A flat site antenna hangs at a masthead. It is aimed by hand before the mast goes up: round an upright pole, and downward by up to 15°. This bracket joins the pole to the antenna's own mounting plate.

- Pole: 42 mm in diameter, with 105 mm of free length.
- The mounting plate is a channel, 74 mm wide outside. It tilts about two short M6 bolts, one in each of its sides, 58 mm from the pole's axis. A second M6 bolt in each side, 60 mm above the first, runs in a curved slot in the plate.
- The antenna weighs 1.1 kg, and a wind of 100 km/h pushes it with about 25 N.
- Once set, neither angle may slip.
- Every gram at the masthead counts; salt air and rain.
- 24 a year.

Two aiming motions need two clamped joints, and one folded channel offers both. Its 80.6 mm back lies on the pole. Four 6.6 mm holes, 48 mm apart across the pole, take two M6 round U-bolts. They are set 60 mm apart in height, so the clamp can't rock.

The flat back touches the round pole along one line, with the nuts 24 mm to each side. It yields at about 0.5 kN a leg, and M6 is usually tightened to ten times that. So the U-bolts have lock nuts, which stay put even at a low tension. They are run down only until the clamp has just lost its play on the pole, then turned one flat further. That gives about 0.3 kN a leg, which at a friction of 0.15 holds about 7 N m round the pole. The wind, 115 mm out from the axis, turns the antenna with 3 N m.

Two cheeks, 48 mm deep, leave 74.6 mm between them for the mounting plate. Their 6.6 mm holes lie 37 mm from the back's face, which is 58 mm from the pole's axis. The lower pair is the pivot and the upper pair holds the tilt. At 74 mm they would leave the 74 mm plate no play, and a small error in folding or a coat of paint could jam it. The bolts take up the 0.6 mm, as they draw the cheeks onto the plate.

The loads are small, so 3 mm sheet is chosen for stiffness under the nuts. 5052-H32 is light, stands up to salt air and folds at an inside radius of one thickness. The bracket is 100 mm tall and fits the free pole. It is laser-cut, folded and drilled; the cheeks' corners are rounded to 6 mm.

The model, in CadQuery:

```python
"""Antenna clamp. Its back lies on the pole at z = 0, 21 mm from the pole's axis; y is up."""

import cadquery as cq

LOW = (True, True, False)

POLE_D = 42
CLAMP_LENGTH, CLAMP_WIDTH, CLAMP_HEIGHT = 100, 80.6, 48  # leaves the antenna's 74 mm plate 0.6 of play between the cheeks
CLAMP_T = 3
CLAMP_BOLT_Z = 30
CLAMP_BOLT_D = 6
TILT_X = 58


def channel(across, length, height, radius):
    """A block with its two long lower edges rounded."""
    return cq.Workplane("XY").box(across, length, height, centered=LOW).edges("|Y and <Z").fillet(radius)


# Sheet bent with an inside radius of one thickness
inner = channel(CLAMP_WIDTH - 2 * CLAMP_T, CLAMP_LENGTH, CLAMP_HEIGHT, CLAMP_T).translate((0, 0, CLAMP_T))
clamp = channel(CLAMP_WIDTH, CLAMP_LENGTH, CLAMP_HEIGHT, 2 * CLAMP_T).cut(inner)
clamp = clamp.edges("|X and >Z").fillet(6)

# Pole bolt holes through the back
clamp = (
    clamp.copyWorkplane(cq.Workplane("XY"))
    .rarray(POLE_D + CLAMP_BOLT_D, 2 * CLAMP_BOLT_Z, 2, 2)
    .circle((CLAMP_BOLT_D + 0.6) / 2)
    .extrude(CLAMP_T + 1, combine="cut")
)

# Cross holes through both cheeks
clamp = (
    clamp.copyWorkplane(cq.Workplane("YZ"))
    .pushPoints([(s * CLAMP_BOLT_Z, TILT_X - POLE_D / 2) for s in (-1, 1)])
    .circle(6.6 / 2)
    .extrude(CLAMP_WIDTH, both=True, combine="cut")
)

result = clamp
```
